A drone's body has a bottom plate. A top plate must be held 42 mm above it at six points, and an equipment deck at the same height at six more. All must be removable.

- Plates and deck have a 3.3 mm hole on the axis of each of their points, for an M3 screw.
- Screws enter 5 to 6 mm beyond the inner face of plate or deck.
- At six of the points a side panel passes 4.25 mm from the axis.
- At one of the deck's points a 6 mm battery lead passes on each side, 32 mm above the bottom plate, with its centre 7 mm from the axis.
- Some of the lower screws also hold the landing legs. A hard landing pulls on them with up to 150 N.
- The parts see splashes and are handled during service.
- The product runs to 300 a year, so 3,600 of these are needed.

This is a spacer that also has to take pull, so it needs a thread at each end and square end faces. I turn it from 6 mm 6061 bar, 42 mm long, and anodise it against splashes.

The diameter leaves 1.25 mm to the side panel and 1 mm to each battery lead, so it can't grow much. A lead that sways against the post meets a smooth round flank, for the post's edges are 7 mm higher up. Round an M3 thread it leaves a 1.5 mm wall, or 21 mm² of section. The 150 N landing pull is then only 7 MPa; tightening the screw loads the post more than landing does.

Threads are 9 mm deep, so a 6 mm entry can't run out of thread before the plate is clamped. The tap drill goes 1.5 mm deeper. Both ends are alike, so the post can't be fitted upside down. A 0.3 mm chamfer takes off the sharp outer edges.

The part in CadQuery (millimetres):

```python
"""Standoff."""

from math import radians, tan
import cadquery as cq

PITCH = {3: 0.5, 4: 0.7}
BLOCK_TOP = 20
BLOCK_BOTTOM = -22
BODY_H = BLOCK_TOP - BLOCK_BOTTOM
POST_D = 6
POST_THREAD = 9


def tapped(d, depth):
    """A blind tapped hole down from z = 0, with its tap drill three pitches deeper."""
    core, deep = (d - PITCH[d]) / 2, depth + 3 * PITCH[d]
    return (
        cq.Workplane("XZ")
        .polyline([(0, 0), (d / 2, 0), (d / 2, -depth), (core, -depth), (core, -deep), (0, -deep - core * tan(radians(20)))])
        .close()
        .revolve(360, (0, 0, 0), (0, 1, 0))
    )


thread = tapped(3, POST_THREAD)

result = (
    cq.Workplane("XY")
    .circle(POST_D / 2)
    .extrude(BODY_H)
    .faces("<Z or >Z")
    .edges()
    .chamfer(0.3)
    .cut(thread.translate((0, 0, BODY_H)))
    .cut(thread.rotate((0, 0, 0), (1, 0, 0), 180))
)
```
